Along one side of a training platform, the open steel frame under the floor needs a cover against dirt and stray feet. Measured from the end of the front skirt, the rear skirt starts at 1,884 mm; the floor's plywood edge, 15 mm thick with its top 297 mm above the ground, has pilot holes for 4.2 mm tapping screws at 122 and 1,762 mm, 7.5 mm below the top. Handrail feet butt up to the platform's side and reach 117 mm above the ground, their posts, 45 mm thick, stand 7.5 mm out from the plywood with their middles at 52, 842 and 1,772 mm, kicks and mops are the only loads, and five are needed a year.

A flat strip of 1.5 mm aluminium is enough, because it only closes a gap. It needs no fold: the neighbouring skirts turn the corners, and this one runs straight between them.

It is 1,880 mm long, which leaves a 2 mm joint at each end for fitting. The top is flush with the plywood. The lower edge stops 120 mm above the ground, just clear of the handrail feet. With the screw heads it stands about 5 mm proud, so it passes behind the posts. It must be fitted before them, because the rear post covers the screw at 1,762 mm; that screw comes out again only with the handrail off.

The laser cuts the outline and two 5 mm holes, whose play takes up small errors in the pilot holes. Aluminium does not rust when mopped.

Two screws 1,640 mm apart hold it lightly. A kick near the top presses it onto the plywood's edge, but the lower edge will flex.

CAD program (build123d, mm):

```python
"""Side skirt. The front skirt's end is y = -482, the plywood's edge x = 1200 and the ground z = 0."""

import math
from build123d import *

X, Y, Z = Vector(1, 0, 0), Vector(0, 1, 0), Vector(0, 0, 1)
CUT = Mode.SUBTRACT
SHEET_CLEAR = 5
SKIN, SKIN_BEND = 1.5, 2  # folded aluminium casings: thickness, inside radius
DECK_X = 1200
DECK_Y = (-1110, 1940)
DECK_Z = 300
MAT_T = 3
PLY_T = 15
PLY_Z = (DECK_Z - MAT_T - PLY_T, DECK_Z - MAT_T)
LANDING_X, LANDING_Y = (-1900, -DECK_X), (-480, 1400)  # a landing on the platform's other side; its y limits are also this skirt's ends
SKIRT_LOW = 120
SKIRT_END = 120


def facing(point, z, x=None):
    """A place at point with its z axis along z."""
    z = Vector(z)
    x = Vector(x) if x is not None else Y if abs(z.X) > 0.9 else X
    return Location(Plane(point, x_dir=x - z * (x.dot(z) / z.dot(z)), z_dir=z))


def outline(points):
    """Sketch: a polygon through (u, v) or (u, v, corner radius)."""
    ends, edges = [], []
    for k, p in enumerate(points):
        here = Vector(p[:2])
        if len(p) < 3 or not p[2]:
            ends.append((here, None, here))
            continue
        a, b = ((Vector(q[:2]) - here).normalized() for q in (points[k - 1], points[(k + 1) % len(points)]))
        half = math.acos(a.dot(b)) / 2
        reach = p[2] / math.tan(half)
        ends.append((here + a * reach, here + (a + b).normalized() * (p[2] / math.sin(half) - p[2]), here + b * reach))
    for (start, middle, end), (after, _, _) in zip(ends, ends[1:] + ends[:1]):
        if middle is not None:
            edges.append(Edge.make_three_point_arc(start, middle, end))
        if (after - end).length > 1e-6:
            edges.append(Edge.make_line(end, after))
    return Face(Wire(edges))


def beside(points, gap):
    """An open line moved to its left."""
    runs = [(Vector(b) - Vector(a)).normalized() for a, b in zip(points, points[1:])]
    lefts = [Vector(-d.Y, d.X) for d in runs[:1] + runs + runs[-1:]]
    moved = [Vector(p) + (a + b) * (gap / (1 + a.dot(b))) for p, a, b in zip(points, lefts, lefts[1:])]
    return [(p.X, p.Y) for p in moved]


def folded(points, t=SKIN, r=SKIN_BEND):
    """Sketch: the section of a sheet whose outside runs anticlockwise through points."""
    bent = lambda line, radius: [line[0], *[(*p, radius) for p in line[1:-1]], line[-1]]
    return outline(bent(points, r + t) + bent(beside(points, t), r)[::-1])


def pad(sketch, axis, limits, mode=Mode.ADD):
    """Extrudes a sketch between two limits along x (sketch in y, z), y (in x, z) or z (in x, y)."""
    plane, way = {"x": (Plane.YZ, X), "y": (Plane.XZ, Y), "z": (Plane.XY, Z)}[axis]
    low, high = sorted(limits)
    extrude(sketch.moved(Location(way * low) * plane.location), amount=high - low, dir=way, mode=mode)


def rounds(points, way, d, length, mode=Mode.ADD):
    with Locations(*[facing(p, way) for p in points]):
        Cylinder(d / 2, length, align=(Align.CENTER, Align.CENTER, Align.MIN), mode=mode)


def holes(points, way, d, depth):
    rounds(points, way, d, depth, CUT)


def skirt_runs():
    """The line of each skirt along the deck's edge, anticlockwise."""
    (front, back), (left, inner) = DECK_Y, LANDING_X
    return {"Front skirt": [(-DECK_X, LANDING_Y[0] - 2), (-DECK_X, front), (DECK_X, front), (DECK_X, LANDING_Y[0] - 2)],
            "Side skirt": [(DECK_X, LANDING_Y[0]), (DECK_X, LANDING_Y[1])],
            "Rear skirt": [(DECK_X, LANDING_Y[1] + 2), (DECK_X, back), (-DECK_X, back), (-DECK_X, LANDING_Y[1] + 2)],
            "Landing skirt": [(inner - 2, LANDING_Y[1]), (left, LANDING_Y[1]), (left, LANDING_Y[0]), (inner - 2, LANDING_Y[0])]}


def skirt_screws(*names):
    """Two screws into the plywood's edge on each straight of these skirts: (place, outward)."""
    found = []
    for line in (skirt_runs()[name] for name in names):
        for a, b in zip(line, line[1:]):
            a, b = Vector(*a, sum(PLY_Z) / 2), Vector(*b, sum(PLY_Z) / 2)
            run = (b - a).normalized()
            found += [(a + run * SKIRT_END, run.cross(Z)), (b - run * SKIRT_END, run.cross(Z))]
    return found


name = "Side skirt"

with BuildPart() as sheet:
    pad(folded(beside(skirt_runs()[name], -SKIN)), "z", (SKIRT_LOW, PLY_Z[1]))
    for place, out in skirt_screws(name):
        holes([place], out, SHEET_CLEAR, SKIN)

result = sheet.part
```
